- Turns a small gearmotor's rotation into the pull that closes a prosthetic finger. Distances run forward from the motor's nose.
- Motor: the shaft's socket is 3.06 mm across and 2.9 mm deep, with a 1.66 mm slot.
- A 7.8 mm bronze washer, 0.5 mm thick, lies on the nose and takes the light thrust of opening. Leave 0.2 mm of end float there.
- Nut: brass, M4 × 0.75, 9 mm long; its middle travels from 6.4 to 19 mm.
- Thrust bearing: 3 × 8 × 3.5 mm, against a wall at 27.5 mm. The wall is 1.2 mm thick, with a 3 mm bore.
- Forward thrust: 97 N while turning. At rest 660 N, which must not turn the screw back; the nut may also tilt a little.
- 4,000 a year.

At rest the screw carries seven times its working thrust. On the thread's 3.1 mm core that is only 660 / 7.5 = 88 N/mm², but a tilting nut adds bending and the thread must resist wear. So it is turned from 420 stainless, hardened, and ground on its journals.

The thread climbs 0.75 / (π × 3.5) = 0.07, below a friction of about 0.15, so the load can't turn it back.

It runs to 24 mm, where the step down to a 2.98 mm journal presses on the bearing. At the other end a 7.8 mm shoulder, 0.8 mm thick, meets the bronze washer. A 2 mm relief beside the shoulder gives the threading tool its run-out, and the nut passes over it at the closed end.

A flat tang, 1.6 mm thick, drops into the motor's slot; it passes torque and leaves the thrust to the bearing.

The model, in build123d:

```python
"""Lead screw. Axis z, from the shoulder; the tang sits in the socket of the gearmotor's shaft."""

import math
from build123d import *

BEARING_BORE = 3
BEARING_W = 3.5
FINGER_SCREW, THUMB_SCREW = (4, 0.75, 22.5, 3), (3, 0.6, 15.5, 2)  # thread, pitch, length, front journal
SHOULDER_D, SHOULDER_T, WASHER_T, END_FLOAT, JOURNAL_PLAY, FRONT_WALL = 7.8, 0.8, 0.5, 0.2, 0.02, 1.2
TANG_T, TANG_L, THREAD_RELIEF = 1.6, 2.5, 2


def outline(corners):
    """A flat face through corners (u, v) or (u, v, radius)."""
    edges, ends = [], []
    for before, here, after in zip(corners[-1:] + corners[:-1], corners, corners[1:] + corners[:1]):
        p, r = Vector(*here[:2]), here[2] if len(here) > 2 else 0
        a, b = (Vector(*before[:2]) - p).normalized(), (Vector(*after[:2]) - p).normalized()
        half = math.radians(a.get_angle(b)) / 2
        ends.append((p + a * (r / math.tan(half)), p + (a + b).normalized() * (r / math.sin(half) - r), p + b * (r / math.tan(half))) if r else (p, None, p))
    for (start, middle, end), following in zip(ends, ends[1:] + ends[:1]):
        if middle is not None:
            edges.append(Edge.make_three_point_arc(start, middle, end))
        if (following[0] - end).length > 1e-6:
            edges.append(Edge.make_line(end, following[0]))
    face = Face(Wire(edges))
    return face if face.normal_at().Z > 0 else -face


def brick(x0, x1, y0, y1, z0, z1):
    return Solid.make_box(x1 - x0, y1 - y0, z1 - z0, Plane((x0, y0, z0)))


def spun(profile, axis=Axis.Z):
    """A turned body from its half section (radius, place along the axis)."""
    return Solid.revolve(Plane.XZ * outline(profile), 360, Axis.Z) if axis == Axis.Z else Solid.revolve(outline([(p[1], p[0], *p[2:]) for p in profile]), 360, Axis.X)


SCREW_ENDS = {FINGER_SCREW: (END_FLOAT + WASHER_T, BEARING_W), THUMB_SCREW: (BEARING_W, END_FLOAT + WASHER_T)}  # what lies behind the shoulder, and ahead of the thread


def screw_profile(screw, stock=0.0):
    """From the tang to the front journal; stock is left on both journals for grinding."""
    (d, pitch, length, journal), (behind_it, ahead) = screw, SCREW_ENDS[screw]
    r, neck, back, nose = d / 2, d / 2 - 0.7 * pitch, (BEARING_BORE - JOURNAL_PLAY) / 2 + stock, (journal - JOURNAL_PLAY) / 2 + stock
    rear, front = -SHOULDER_T - behind_it - TANG_L, length + ahead + FRONT_WALL - 0.1
    return [(0, rear), (back, rear), (back, -SHOULDER_T), (SHOULDER_D / 2, -SHOULDER_T), (SHOULDER_D / 2, 0), (neck, 0), (neck, THREAD_RELIEF), (r, THREAD_RELIEF),
            (r, length - 0.1), (r - 0.1, length), (nose, length), (nose, front - 0.3), (nose - 0.3, front), (0, front)]


screw = FINGER_SCREW

profile = screw_profile(screw)
with BuildPart() as part:
    add(spun(profile))
    add([brick(-3, 3, *sorted((side * TANG_T / 2, side * 3)), -10, profile[0][1] + TANG_L - 0.1) for side in (-1, 1)], mode=Mode.SUBTRACT)

result = part.part
```
